Under the nose of a robotic mower two free-swivelling casters follow the drive wheels. The fork links the swivel stem to the wheel.

Datum: swivel axis, heights from the ground.

- Stem: 10 mm, knurled, held for good between 79.5 and 94; its collar sits on the fork at 94.
- Wheel: diameter 76, hub 28 wide, on an 8 mm axle at height 38, set 22 mm behind the swivel axis.
- The axle's head and clip bear on the fork's outer sides, 36.6 apart.
- Chassis ribs above at 98. The fork turns full circle inside the wheel's own sweep, radius 60.
- Load: 132 N upward at the wheel when the nose drops off a kerb.
- Mud, wet grass, frost.
- 40,000 a year.

The load acts 22 mm off the stem, so the fork must hold 132 x 0.022 = 2.9 N m in its grip on the knurl. A boss 17.5 mm across rises from the crown, and together they grip the stem from 79.5 to 94. Four ribs spread the moment into the crown, two sideways and two slanting back.

Glass-filled nylon is stiff and tough enough for this, and it grips a pressed knurl well. The stem hole is 9.9 mm for the 10 mm stem.

The crown's underside lies at 79, 3 mm above the wheel. The arms are about 3.4 mm thick at the axle and 4.2 mm at the crown, where they bend most. At the axle each takes 66 N on 8.1 x 3.4 mm, or 2.4 MPa. The gap there leaves about 0.8 mm beside each end of the wheel's hub.

Glass-filled nylon cracks from sharp inside corners when it is knocked. So the corners between arms and crown have a radius of 2 mm, half the arm's wall, which still clears the wheel. The feet of the boss and the ribs, and the corners where they meet each other, have 0.7 mm.

The mould parts at the top of the crown, and the arms taper away from it for draft. A slide from each side forms the axle hole.

CAD program (build123d, mm):

```python
"""Caster fork."""

import math
from build123d import *

SIDES = (-1, 1)
CASTER_D = 76
TRAIL = 22
CASTER_STEM_D = 10
CASTER_AXLE_D = 8
FORK_Z = (79, 94)
FORK_GAP = 29
ARM_CORNER_R, ROOT_R = 2, 0.7  # inside corners: half the arm's wall under the crown, less at the boss and the ribs


def rounded(corners, inset=0.0, plane=Plane.XY):
    """A closed outline through corners (u, v, radius), moved in by inset."""
    points = [Vector(c[0], c[1]) for c in corners]
    hand = math.copysign(1, sum(a.cross(b).Z for a, b in zip(points, points[1:] + points[:1])))
    bends = []
    for k, corner in enumerate(corners):
        come, go = (points[k] - points[k - 1]).normalized(), (points[(k + 1) % len(points)] - points[k]).normalized()
        turn = math.atan2(come.cross(go).Z, come.dot(go))
        left = Vector(-come.Y - go.Y, come.X + go.X).normalized()
        tip = points[k] + left * (hand * inset / math.cos(turn / 2))
        radius = max(corner[2] - inset * hand * math.copysign(1, turn), 0.3) if corner[2] else 0
        leg, sag = radius * abs(math.tan(turn / 2)), radius * (1 / math.cos(turn / 2) - 1)
        bends.append([plane.from_local_coords(p) for p in (tip - come * leg, tip + left * math.copysign(sag, turn), tip + go * leg)])
    edges = []
    for bend, after, corner in zip(bends, bends[1:] + bends[:1], corners):
        edges += [Edge.make_three_point_arc(*bend)] if corner[2] else []
        edges.append(Edge.make_line(bend[2], after[0]))
    return Wire(edges)


def level(z):
    return Plane.XY.offset(z)


def along(x):
    """The plane at x, with u = y and v = z."""
    return Plane.YZ.offset(x)


def prism(corners, start, end, draft=0.0, inset=0.0, planes=level):
    """An outline drawn from start to end; it narrows by the draft on the way."""
    lean = abs(end - start) * math.tan(math.radians(draft))
    if not draft:
        return Solid.extrude(Face(rounded(corners, inset, planes(start))), planes(end).origin - planes(start).origin)
    return Solid.make_loft([rounded(corners, inset, planes(start)), rounded(corners, inset + lean, planes(end))], ruled=True)


def oblong(width, length, radius=0.0, x=0.0, y=0.0):
    return [(x + i * width / 2, y + j * length / 2, radius) for i, j in ((-1, -1), (1, -1), (1, 1), (-1, 1))]


def post(d, start, end, x=0.0, y=0.0, draft=0.0, planes=level):
    """A round pin or hole, d across at start; it narrows by the draft toward end."""
    way = planes(end).origin - planes(start).origin
    foot = Plane(planes(start).from_local_coords((x, y)), x_dir=planes(start).x_dir, z_dir=way)
    if not draft:
        return Solid.make_cylinder(d / 2, way.length, foot)
    return Solid.make_cone(d / 2, d / 2 - way.length * math.tan(math.radians(draft)), way.length, foot)


def spun(shape, angles):
    return [shape.rotate(Axis.Z, a) for a in angles]


def rib(a, b, start, end, thick=1.8, draft=0.7):
    """A rib from a to b in plan; thick at start."""
    way = Vector(*b) - Vector(*a)
    middle = (Vector(*a) + Vector(*b)) / 2
    return prism(oblong(way.length, thick), start, end, draft).rotate(Axis.Z, math.degrees(math.atan2(way.Y, way.X))).translate(middle)


AXLE_HALF = FORK_GAP / 2 + 3.8

low, top = FORK_Z
crown, axle = low + 3.5, CASTER_D / 2
with BuildPart() as fork:
    side = [(-14, crown, 0), (-13.5, low - 4, 3), (TRAIL - 8, axle - 10, 6), (TRAIL + 10, axle - 10, 9), (TRAIL + 12, crown, 0)]
    add(prism(side, -30, 30, planes=along) & prism(oblong(2 * AXLE_HALF + 0.8, 80, 0, 0, 10), crown, axle - 11, 0.55))
    add(prism(oblong(FORK_GAP + 0.9, 90, 0, 0, 10), axle - 12, low, 0.55), mode=Mode.SUBTRACT)
    fillet([e for e in fork.edges() if abs((e @ 0.5).X) > 1 and all(abs((e @ t).Z - low) < 0.01 for t in (0, 1))], ARM_CORNER_R)  # between arms and crown
    add([post(17.5, crown - 1, top, draft=1), *spun(rib((7, 0), (16, 0), crown - 1, crown + 6, 2.4), (0, 180)), *(rib((s * 4, 7), (s * 15, TRAIL + 8), crown - 1, crown + 6, 2.4) for s in SIDES)])
    fillet(fork.edges(Select.NEW), ROOT_R)
    add([post(CASTER_STEM_D - 0.1, low - 1, top + 1), post(CASTER_AXLE_D + 0.1, -30, 30, TRAIL, axle, planes=along)], mode=Mode.SUBTRACT)

result = fork.part
```
